- Holds the upper, fixed bearings of a vertical ball screw; thrust up to 678 N either way. 200 a year.
- Datum: screw axis x 0, y 0; z 0 at the underside of a plate that caps the bearings (M4 screws at x ±20, y -14).
- Bearings: two angular contact, 10 x 26 x 8, on a 0.5 shim 19 x 26, their top at z 0.
- Back plate's face at y 16: M5 bolts at x ±30 and 4 mm dowels at x ±38.5, all at z -8.5.
- A housing encloses it: |x| under 46, y over -22.
- Slide below, top of stroke: slide at z -39, nut flange (40 across) at z -29, switch flag near x 30 up to z -28.
- A 15 x 15 buffer (M4 stud) at (-32,-8) must touch first, squeeze 5 mm, then the nut's flange stops hard. The flag must touch nothing.
- Optical home switch over the flag: M3 screws at x 32, y -16 and -8; base 2.5 thick.

Height is set by the stops. The underside at z -21 leaves the nut's flange 8 mm. The 15 mm buffer then starts 3 mm above the slide and gives 5 mm before metal meets.

The home switch needs more room than that. On the same face, the flag would strike its base after 4.5 mm. A step raises its seat by 4 mm, which gives 8.5, so the nut always stops first.

The block is milled from 6061 bar, and the 26 mm seat is bored from above to 16.5 deep, for shim and bearings. A 21 mm hole lets the screw through and leaves a shoulder 4.5 thick under the shim; 678 N shears it at 2 MPa.

The same thrust puts 27 MPa into the two dowels, which fix the axis to the back plate; the M5 bolts take its tilt. In front of the bore the wall is 6.5 mm, behind it 3 mm, backed by the plate.

The part in FreeCAD (millimetres):

```python
"""Top block. Here the screw's axis lies at x 0, y -44, and the underside of the plate that caps the bearings at z 656."""

import math
import FreeCAD as App
import Part
from FreeCAD import Vector

T = 1.5  # sheet of the covers
DOWEL_D = 4
DOWEL_GRIP = 0.02
HOME_SCREWS = 8
HOOD_DEEP = 68
HOOD_ROOM = HOOD_DEEP - T
HEAD_FRONT = 3 - HOOD_ROOM
SPINE_FRONT = -28
SPINE_TOP = 656
SCREW_Y = -44
TOP_BLOCK_Z, TOP_BLOCK_HALF, TOP_BOLT_X, TOP_DOWEL_X = 635, 43, 30, 38.5
BLOCK_DOWEL_IN = 6
FIXED_BEARING = (10, 26, 8, 15.1)
SHIM = (19, 0.5)  # DIN 988, 19 x 26; chosen in steps of 0.1 so that the head plate nips the outer rings
HEAD_BLOCK_SCREWS = [(-20, -58), (20, -58)]
TOP_BUFFER_AT = (-32, -52)
Z_HOME_AT = (32, -56, 639)
Z_HOME_STEP = 25
PITCH = {3: 0.5, 4: 0.7, 5: 0.8, 6: 1, 8: 1.25, 10: 1.5}
CORE = {3: 2.5, 4: 3.3, 5: 4.2, 6: 5, 8: 6.8, 10: 8.5}
POINT = math.tan(math.radians(20))  # a 140 degree drill's point, per unit of radius
LEAD_IN = 0.5


def spots(side, level, points):
    """Places on the face that looks toward side; the points give the two other coordinates, in the order x, y, z."""
    axis = "XYZ".index(side[1])
    way = Vector(*[int(side[0] + "1") * (k == axis) for k in range(3)])
    turn = App.Rotation(Vector(0, 0, 1), way)
    return [App.Placement(Vector(*p[:axis], level, *p[axis:]), turn) for p in points]


def pair(dx, x=0, y=0):
    return [(x - dx / 2, y), (x + dx / 2, y)]


def block(x0, x1, y0, y1, z0, z1):
    return Part.makeBox(x1 - x0, y1 - y0, z1 - z0, Vector(x0, y0, z0))


def turned(*profile):
    """A solid of revolution about z, from (radius, z) corners."""
    points = [Vector(r, 0, z) for r, z in profile]
    face = Part.Face(Part.makePolygon(points + points[:1]))
    return face.revolve(Vector(0, 0, 0), Vector(0, 0, 1), 360)


def sink(part, places, *profile):
    cutter = turned((0, 0), *profile)
    for place in places:
        part = part.cut(cutter.transformed(place.toMatrix()))
    return part


def drill(part, places, d, depth):
    return sink(part, places, (d / 2, 0), (d / 2, -depth), (0, -depth))


def tap(part, places, size, depth):
    """A blind thread, drilled three pitches deeper."""
    r, floor = CORE[size] / 2, depth + 3 * PITCH[size]
    return sink(part, places, (size / 2, 0), (size / 2, -depth), (r, -depth), (r, -floor), (0, -floor - r * POINT))


def seat(part, places, d, depth, beyond=0):
    """A reamed or bored hole with its lead-in; a blind one is drilled on beyond the reamer."""
    r = d / 2
    mouth = [(r + LEAD_IN, 0), (r, -LEAD_IN)]
    end = [(r - 0.1, -depth), (r - 0.1, -depth - beyond), (0, -depth - beyond - (r - 0.1) * POINT)] if beyond else [(0, -depth)]
    return sink(part, places, *mouth, (r, -depth), *end)


TOP_BOLTS, TOP_DOWELS = [pair(2 * x, 0, (Z_HOME_AT[2] + SPINE_TOP) / 2) for x in (TOP_BOLT_X, TOP_DOWEL_X)]
Z_HOME_SPOTS = [(Z_HOME_AT[0], Z_HOME_AT[1] + s * HOME_SCREWS / 2) for s in (-1, 1)]

top = block(-TOP_BLOCK_HALF, TOP_BLOCK_HALF, HEAD_FRONT, SPINE_FRONT, TOP_BLOCK_Z, SPINE_TOP)
top = top.cut(block(Z_HOME_STEP, TOP_BLOCK_HALF, HEAD_FRONT, SPINE_FRONT, TOP_BLOCK_Z, Z_HOME_AT[2]))
top = seat(top, spots("+Z", SPINE_TOP, [(0, SCREW_Y)]), FIXED_BEARING[1], 2 * FIXED_BEARING[2] + SHIM[1])
top = drill(top, spots("+Z", SPINE_TOP, [(0, SCREW_Y)]), 21, SPINE_TOP - TOP_BLOCK_Z)
top = tap(top, spots("+Z", SPINE_TOP, HEAD_BLOCK_SCREWS), 4, 9.5)
top = tap(top, spots("+Y", SPINE_FRONT, TOP_BOLTS), 5, 10)
top = seat(top, spots("+Y", SPINE_FRONT, TOP_DOWELS), DOWEL_D - DOWEL_GRIP, BLOCK_DOWEL_IN, beyond=0.5)
top = tap(top, spots("-Z", TOP_BLOCK_Z, [TOP_BUFFER_AT]), 4, 9.5)
top = tap(top, spots("-Z", Z_HOME_AT[2], Z_HOME_SPOTS), 3, 7)

result = top
Part.show(result)
```
